- Holds a lithium pouch cell in a toy quadcopter and lets a child of eight take it out for charging, by hand. It must go in one way only.
- Cell: 17 mm wide (17.5 at most), 6 thick and 27 long with its protection board. Two 1.1 mm leads leave its tail, 5.2 and 6.4 mm from the centreline, both on the craft's left, 5.0 above the bay's floor.
- Bay, measured from its front wall and floor: 18.2 deep, open at the tail, 20.6 wide in front and 22.0 at the mouth. Ledges 4.8 up, 17.9 apart in front, hold the part down; the roof is 7.4 up.
- A slit in each side wall runs from 13.6 to 15.2 behind the front wall, and up to 4.6 above the floor. The side walls are 10.4 from the centreline there.
- The cell may overhang the bay's tail.
- It must not fly out in a crash; 100,000 a year.

The slits invite a latch on each side, and a latch used at every charge should be nylon. The tray is injection moulded in PA6: a 0.7 mm floor with upright walls, so it needs no slide.

Each latch arm is 0.75 mm thick and springs from a post at the tail, 10.6 mm from its barb. The barb reaches 11.0 mm from the centreline, about 0.56 mm into the slit. A pinch 4.75 mm from the post that draws it out strains the arm by 3 x 0.75 x 0.56 / (4.75 x (3 x 10.6 - 4.75)) = 1.0 %. The barb slopes on the way in and is square behind, so only a pinch frees it.

Ribbed finger pads stand 25.6 mm apart over their outsides, wider than the 22.0 mm mouth, so the tray enters nose first only. The walls are 4.6 mm high, under the ledges. A tail wall stops the cell and has a notch for the leads, and a ribbed tab behind it gives a hold. The tray is open in front and above, so double-sided tape, 0.1 mm thick, holds the cell to its floor.

CAD program (build123d, mm):

```python
"""Battery tray. Carries the cell. Two square-backed barbs lock in the box's slits until the ribbed pads are pinched; the pads are wider than the bay, so it goes in nose first only.

The nose points to -y and the craft's left side to +x. y = 0 lies 10.05 mm behind the bay's front wall, and z = 0 is the bay's floor; BOX_BOTTOM, BAY_FLOOR and CELL_LEAD_Z count from the ground, 2.4 mm lower."""

from build123d import *

DRAFT = 1.5
FRAME_WALL = 0.95
BOX_BOTTOM = 1.2
BOX_FRONT = -11
BOX_FLOOR = 1.2
CATCH_SLIT = (3.6, 5.2)
BAY_FLOOR = BOX_BOTTOM + BOX_FLOOR
BAY_FRONT = BOX_FRONT + FRAME_WALL
CELL_L = 25
CELL_T = 6
CELL_HEAD, CELL_WIDEST = (15.5, 2, 5), 17.5  # the protection board under tape at its tail; the pack's greatest width
TRAY_WALL, TRAY_HALF, TRAY_H = 0.7, 10.25, 4.6
TRAY_FRONT, TRAY_LEAD_IN = BAY_FRONT + 0.1, 0.4
LATCH_END, LATCH_SLIT, LATCH_ROOT = 2.9, 1.05, 2  # free end of a latch arm, the gap round it, and the length of the post that it springs from
BARB, BARB_H, BARB_PLAY = 0.75, 3.8, 0.15  # it stands out, is lower than its slit, and ends short of the slit's rear edge
GRIP_RIBS, GRIP_X = (9.2, 10.9, 12.6), 12.8  # finger pad on each arm: y of its ribs, and how far they stand out
TAIL_TAB = (8, 5)
CELL_Y = TRAY_FRONT + 0.3
CELL_END = CELL_Y + CELL_L + CELL_HEAD[1]
CELL_LEAD_X, CELL_LEAD_Z, POWER_LEAD_D = (5.2, 6.4), 7.4, 1.1  # plus, minus; 24 AWG


def drafted(x0, x1, y0, y1, z0, z1, draft=DRAFT):
    """A block that has its full size at z0 and narrows toward z1."""
    with BuildPart() as block:
        with BuildSketch(Plane.XY.offset(z0)):
            with Locations(((x0 + x1) / 2, (y0 + y1) / 2)):
                Rectangle(abs(x1 - x0), abs(y1 - y0))
        extrude(amount=z1 - z0, taper=draft)
    return block.part


def tray_nose():
    """What the chamfer under the tray's nose takes away."""
    with BuildPart() as wedge:
        with BuildSketch(Plane.YZ):
            Polygon((TRAY_FRONT - 1, 0), (TRAY_FRONT + 2 * TRAY_LEAD_IN, 0), (TRAY_FRONT, TRAY_LEAD_IN), (TRAY_FRONT - 0.9, TRAY_LEAD_IN), align=None)
        extrude(amount=TRAY_HALF + 1, both=True)
    return wedge.part


inner, rear, wall = CELL_WIDEST / 2 + 0.05, CELL_END + 0.3, TRAY_WALL + 0.05
guide_x, guide_end, arm_x, root, catch = TRAY_HALF - 0.1, LATCH_END - LATCH_SLIT, TRAY_HALF - wall, rear - LATCH_ROOT, CATCH_SLIT[1] - BARB_PLAY
tab_w, tab_l = TAIL_TAB
guide = [(inner, TRAY_FRONT), (inner + wall, TRAY_FRONT), (guide_x, TRAY_FRONT + 1.5), (guide_x, guide_end), (guide_x - wall, guide_end), (guide_x - wall, TRAY_FRONT + 1.7), (inner, TRAY_FRONT + 0.3)]
pad = [point for y in GRIP_RIBS for point in ((TRAY_HALF, y - wall / 2), (GRIP_X, y - wall / 2), (GRIP_X, y + wall / 2), (TRAY_HALF, y + wall / 2))]
arm = [(arm_x, LATCH_END), (TRAY_HALF - 0.2, LATCH_END), (TRAY_HALF, LATCH_END + 0.4), *pad, (TRAY_HALF, rear + wall - 0.1), (inner, rear + wall - 0.1), (inner, root), (arm_x - 0.3, root), (arm_x, root - 0.3)]
barb = [(TRAY_HALF - 0.3, catch - 2), (TRAY_HALF + BARB, catch - 0.35), (TRAY_HALF + BARB, catch), (TRAY_HALF - 0.3, catch)]  # 32 degrees in, square out
floor = [(inner + 0.3, TRAY_FRONT), (guide_x - 0.3, TRAY_FRONT + 1.6), (guide_x - 0.3, guide_end - 0.1), (arm_x - LATCH_SLIT, guide_end - 0.1), (arm_x - LATCH_SLIT, root + 0.1), (inner + 0.4, root + 0.1),
         (inner + 0.4, rear + 0.4), (tab_w / 2 + 1, rear + 0.4), (tab_w / 2, rear + wall + tab_l)]
mirrored = lambda half: [(-x, y) for x, y in half[::-1]]
bar = lambda half, y: [(half, y), (half, y + wall), (-half, y + wall), (-half, y)]
uprights = [*((way(half), height) for half, height in ((guide, TRAY_H), (arm, TRAY_H), (barb, BARB_H)) for way in (list, mirrored)),
            (bar(inner + 0.4, rear), TRAY_WALL + CELL_T),  # tail wall
            *((bar(tab_w / 2 - 0.2, rear + tab_l - back), 2 * TRAY_WALL) for back in (0.1, 2.1))]  # ribs on the tail tab
with BuildPart() as tray:
    with BuildSketch():
        Polygon(*floor, *mirrored(floor), align=None)
        with Locations([(x, CELL_Y + CELL_L / 2) for x in (-5, 0, 5)]):
            SlotOverall(16, 2.6, rotation=90, mode=Mode.SUBTRACT)
    extrude(amount=TRAY_WALL)
    for outline, height in uprights:
        with BuildSketch() as foot:
            Polygon(*outline, align=None)
        with BuildSketch(Plane.XY.offset(height)):
            add(foot.sketch)
            offset(amount=-0.01 * height, kind=Kind.INTERSECTION)
        loft(ruled=True)
    lead_room = POWER_LEAD_D / 2 + 0.1
    add(drafted(CELL_LEAD_X[0] - lead_room - 0.1, CELL_LEAD_X[1] + lead_room + 0.1, rear - 1, rear + 2, TRAY_WALL + CELL_T, CELL_LEAD_Z - BAY_FLOOR - lead_room, 2), mode=Mode.SUBTRACT)
    add(tray_nose(), mode=Mode.SUBTRACT)

result = tray.part
```
